A camera head hangs from a 36 mm neck and carries a pod on each side on a 17 mm tilt shaft. This part encloses its front half; a rear half, alike but for the sensors, meets it at the neck's middle plane. 100 of each are needed a year. From the tilt axis, the works inside reach 88 mm forward and 32 mm down. Four posts with M3 threads carry the part: two end 86 mm up, 70 mm forward and 28 mm either side; two end 46 mm out to the sides, 43 mm forward and 29 mm up. The pods turn on hubs 44 mm across, whose inner faces lie 51 mm from the middle. Two ultrasonic sensors, 13.8 mm across with 17 mm bezels, look down 70 mm forward and 12 mm either side. Indoors, near live cabinets.

Two halves that differ only in sensor holes can share a mould, and 200 shots a year then carry its cost. So I mould a plain half box in flame-retardant PC-ABS and drill the two 14 mm holes, and the screw holes, afterwards.

The wall is 3 mm, and the front stands 93 mm forward, which leaves 2 mm over the works. The sides and top lean 1° so the part leaves the mould. They have their right size at the posts, and at the open edge the sides are 49.8 mm out, 1.2 mm clear of the pods' hubs.

The open edge has half-round notches, 37.5 mm for the neck and 19 mm for the shaft, so the cover goes on from the front with both in place. Four countersunk M3 screws lie flush. The edge stops 0.15 mm short of the middle, so the halves never fight over their seats. It is painted.

CAD program (build123d, mm):

```python
"""Front head cover."""

import math
from functools import cache
from build123d import *

WALL = 3
SEAM = 0.3
DRAFT = 1
SLOPE = math.tan(math.radians(DRAFT))
CLEAR = {3: 3.4, 4: 4.5, 5: 5.5, 6: 6.6, 8: 9}  # ISO 273 medium
F6803 = (17, 26, 5, 28, 1.1)
SONAR_D = 14
HEAD_W, HEAD_L, HEAD_TOP, HEAD_END, HEAD_R, TILT_Z = 98, 186, -643, -770, 6, -732
HEAD_SONAR = [(-12, -70), (12, -70)]
NECK_D = 36
HEAD_TOP_SCREW = (28, 70)
HEAD_SIDE_SCREW = (43, -703)  # behind the pods, and free when they stand upright
POST_R = 3
UP = (0, 0, 1)
DOWN = (0, 0, -1)
RIGHT = (1, 0, 0)
BACK = (0, 1, 0)
ON_FLOOR, HANGING = (Align.CENTER, Align.CENTER, Align.MIN), (Align.CENTER, Align.CENTER, Align.MAX)


def at(x, y, z, axis=UP, along=None):
    """A place whose z points along axis."""
    return Location(Plane((x, y, z), x_dir=along or (BACK if abs(axis[0]) > 0.9 else RIGHT), z_dir=axis))


def outline(corners, mirrored=False, inset=0):
    """A polygon of (x, y) or (x, y, corner radius); mirrored adds the half at -x."""
    corners = [(*c, 0)[:3] for c in corners]
    if mirrored:
        corners += [(-x, y, r) for x, y, r in corners[::-1] if x]
    if sum(a[0] * b[1] - a[1] * b[0] for a, b in zip(corners, corners[1:] + corners[:1])) < 0:
        corners.reverse()
    with BuildSketch() as sketch:
        Polygon(*[c[:2] for c in corners], align=None)
        for x, y, r in corners:
            if r:
                fillet(sketch.vertices().sort_by_distance((x, y, 0))[0], r)
        if inset:
            offset(amount=-inset)
    return sketch.sketch


def boss(places, d, height):
    with Locations(*places):
        Cylinder(d / 2, height, align=ON_FLOOR)


def drill(places, d, depth):
    with Locations(*places):
        Cylinder(d / 2, depth, align=HANGING, mode=Mode.SUBTRACT)


def cone(places, mouth, d):
    with Locations(*places):
        Cone(d / 2, mouth / 2, (mouth - d) / 2, align=HANGING, mode=Mode.SUBTRACT)


def countersink(places, d, depth, above=0):
    """For an ISO 10642 screw; in a sloping face the cone begins above the head."""
    drill(places, CLEAR[d], depth)
    cone([place * Pos(0, 0, above) for place in places] if above else places, 2.24 * d + 2 * above, CLEAR[d])


def drafted(sketch, start, end, mode=Mode.ADD):
    """From y = -start to y = -end, narrowing by the draft."""
    extrude(Plane.XZ.offset(start) * sketch, amount=end - start, taper=DRAFT, mode=mode)


HEAD_TOP_SCREWS = [at(k * HEAD_TOP_SCREW[0], -HEAD_TOP_SCREW[1], HEAD_TOP - TILT_Z) for k in (-1, 1)]
HEAD_SIDE_SCREWS = [at(k * HEAD_W / 2, -HEAD_SIDE_SCREW[0], HEAD_SIDE_SCREW[1] - TILT_Z, (k, 0, 0)) for k in (-1, 1)]


@cache
def head_body(inset=0):
    """The front half, about the tilt axis; it has its sizes where it lies on its standoffs."""
    half, top, low = HEAD_W / 2 + (HEAD_SIDE_SCREW[0] + POST_R) * SLOPE, HEAD_TOP - TILT_Z + (HEAD_TOP_SCREW[1] + POST_R) * SLOPE, HEAD_END - TILT_Z
    with BuildPart() as p:
        drafted(outline([(half, low), (half, top)], True, inset), SEAM / 2, HEAD_L / 2 - inset)
        fillet([e for e in p.edges() if e.center().Y < -1], HEAD_R - inset)
    return p.part


def head_notches():
    """For the neck and the tilt shaft."""
    with BuildPart() as p:
        boss([(0, 0, HEAD_TOP - TILT_Z - WALL)], NECK_D + 1.5, 50)
        boss([at(-HEAD_W, 0, 0, RIGHT)], F6803[0] + 2, 2 * HEAD_W)
    return p.part


@cache
def head_moulding():
    with BuildPart() as p:
        add(head_body())
        add(head_body(WALL), mode=Mode.SUBTRACT)
        add(head_notches(), mode=Mode.SUBTRACT)
    return p.part


@cache
def make_rear_head_cover():
    with BuildPart() as p:
        add(head_moulding())
        countersink(HEAD_TOP_SCREWS + HEAD_SIDE_SCREWS, 3, WALL + 1, 0.5)
    return p.part


with BuildPart() as p:
    add(make_rear_head_cover())
    drill([at(x, y, HEAD_END - TILT_Z, DOWN) for x, y in HEAD_SONAR], SONAR_D, WALL + 2)

result = p.part
```
